Background: a 146 g indoor drone lands on, and bumps walls with, the corners of a 1.5 mm metal guard. This piece protects one corner and, turned half round, the opposite one.

Datum: the propeller's axis and the guard's landing-side face; angles from the x axis, which points outwards to the side.
- Guard rim: outer radius 26.2 mm, inner 24 mm.
- Two round pads of 2.3 mm radius at radius 25.5 mm, at -14 and 58 degrees, each over a tapped M2 post.
- Pan head screws, M2 x 6, head 3.5 mm across and 1.3 mm high; the heads must not touch the floor.
- The air column, 22.5 mm in radius, stays free.
- Blow: 0.16 J, from 1.5 m/s.
- 600 a year.

A blow can come from the side or from below, so the bumper needs material round the guard's edge as well as on its face. I make it an arc from -25 to 81.5 degrees with a lip that drops over the full 1.5 mm of the rim.

The outer radius is 29 mm. That puts at least 2.6 mm of TPU outside the rim, but only about 1 mm outside the two pads, which is the lip's thinnest place. The landing side is 3 mm thick. Each screw head sits in a 3.7 mm counterbore on 1.2 mm of TPU and ends 0.5 mm below the floor face. Bosses of 2.9 mm radius surround the screws and stay just outside the air column, at 22.6 mm.

At 600 a year, and with a lip that bends at every knock, I mould it: there are no printed layers to split. The mould parts at the lip's edge. The outside has 1 degree of draft and the recess 3 degrees, with 0.1 mm of play round the guard.

The model, in CadQuery:

```python
"""Bumper right. About its motor's axis, the seat on z = 0; a lip covers the guard's outer edge."""

from math import acos, asin, atan2, cos, degrees, radians, sin, tan
import cadquery as cq

GUARD_T = 1.5
M2_CLEAR = 2.2
GUARD_RING = (24, 26.2)
POST_CIRCLE, POST_ANGLES, POST_PAD_R = 25.5, (-14, 58), 2.3
DRAFT = 1
SHUT_OFF = 3
BUMPER_RING, BUMPER_SPAN, BUMPER_END_R, BUMPER_BOSS_R, BUMPER_BLEND = (23.2, 29), (-25, 81.5), 2.2, 2.9, 2
BUMPER_T, BUMPER_SEAT, BUMPER_BORE, LIP_PLAY = 3, 1.2, 3.7, 0.1  # the screws' heads lie 0.5 under the landing face


def polar(radius, angle):
    return radius * cos(radians(angle)), radius * sin(radians(angle))


def lobes(ring, post_r, blend):
    """The arcs around the posts, blended into a ring's outer edge, or its inner edge if ring is negative."""
    centre_r, reach = abs(ring + blend), post_r + blend
    turn = degrees(acos((POST_CIRCLE**2 + centre_r**2 - reach**2) / (2 * POST_CIRCLE * centre_r)))
    way = 1 if ring > 0 else -1
    arcs = []
    for angle in POST_ANGLES[::way]:
        arcs += [
            (polar(centre_r, angle - way * turn), -blend),
            (polar(POST_CIRCLE, angle), post_r),
            (polar(centre_r, angle + way * turn), -blend),
            ((0, 0), ring),
        ]
    return arcs


def joint(arc, following):
    """The angle of the outward normal where an arc runs into the following one, or into a line to it."""
    (x1, y1), r1 = arc
    (x2, y2), r2 = following
    heading = degrees(atan2(y2 - y1, x2 - x1))
    if r1 == r2:
        return heading - 90
    return heading if r1 > r2 else heading + 180


def drafted(arcs, height, angle):
    """A smooth outline on z = 0, drawn up or down to a height; its walls lean in by the angle.

    The outline runs counterclockwise through arcs (centre, radius); hollow ones have a negative radius."""
    inset = abs(height) * tan(radians(angle))
    walls = []
    for i, (centre, radius) in enumerate(arcs):
        before, after = arcs[i - 1], arcs[(i + 1) % len(arcs)]
        start, end = joint(before, arcs[i]), joint(arcs[i], after)

        # a flat wall joins two arcs of the same radius
        if before[1] == radius:
            corners = []
            for (x, y), r, z in (
                (before[0], radius, 0),
                (centre, radius, 0),
                (centre, radius - inset, height),
                (before[0], radius - inset, height),
            ):
                dx, dy = polar(r, start)
                corners.append(cq.Vector(x + dx, y + dy, z))
            walls.append(cq.Face.makeFromWires(cq.Wire.makePolygon(corners, close=True)))

        if radius < 0:
            start, end = end + 180, start + 180
        (low, low_r), (high, high_r) = sorted([(0, abs(radius)), (height, abs(radius - inset))])
        cone = cq.Solid.makeCone(low_r, high_r, high - low, angleDegrees=(end - start) % 360)
        cone = cone.moved(cq.Location((*centre, low), (0, 0, 1), start))
        walls.append(cq.Workplane(obj=cone).faces("%CONE").val())

    caps = []
    for z in (0, height):
        rim = [edge for wall in walls for edge in wall.Edges() if abs(edge.Center().z - z) < 1e-5]
        caps.append(cq.Face.makeFromWires(cq.Wire.assembleEdges(rim)))
    return cq.Workplane(obj=cq.Solid.makeSolid(cq.Shell.makeShell(walls + caps)))


def bumper_recess():
    """The room inside a bumper's lip, for the guard's rim and post pads."""
    return drafted(lobes(GUARD_RING[1] + LIP_PLAY, POST_PAD_R + LIP_PLAY, 1.5), -GUARD_T, -SHUT_OFF)


def bumper_body():
    """The arc with rounded ends and a boss around each screw."""
    inner, outer = BUMPER_RING
    start, end = BUMPER_SPAN
    inner_c, outer_c = inner + BUMPER_END_R, outer - BUMPER_END_R
    inner_turn, outer_turn = (degrees(asin(BUMPER_END_R / c)) for c in (inner_c, outer_c))
    plan = [
        ((0, 0), outer),
        (polar(outer_c, end - outer_turn), BUMPER_END_R),
        (polar(inner_c, end - inner_turn), BUMPER_END_R),
        ((0, 0), -inner),
        *lobes(-inner, BUMPER_BOSS_R, BUMPER_BLEND),
        (polar(inner_c, start + inner_turn), BUMPER_END_R),
        (polar(outer_c, start + outer_turn), BUMPER_END_R),
    ]
    return drafted(plan, GUARD_T + BUMPER_T, DRAFT).translate((0, 0, -GUARD_T))


screws = [polar(POST_CIRCLE, a) for a in POST_ANGLES]
bumper = (
    bumper_body()
    .cut(bumper_recess())
    .copyWorkplane(cq.Workplane("XY", origin=(0, 0, BUMPER_T)))
    .pushPoints(screws)
    .cboreHole(M2_CLEAR, BUMPER_BORE, BUMPER_T - BUMPER_SEAT)
)

result = bumper
```
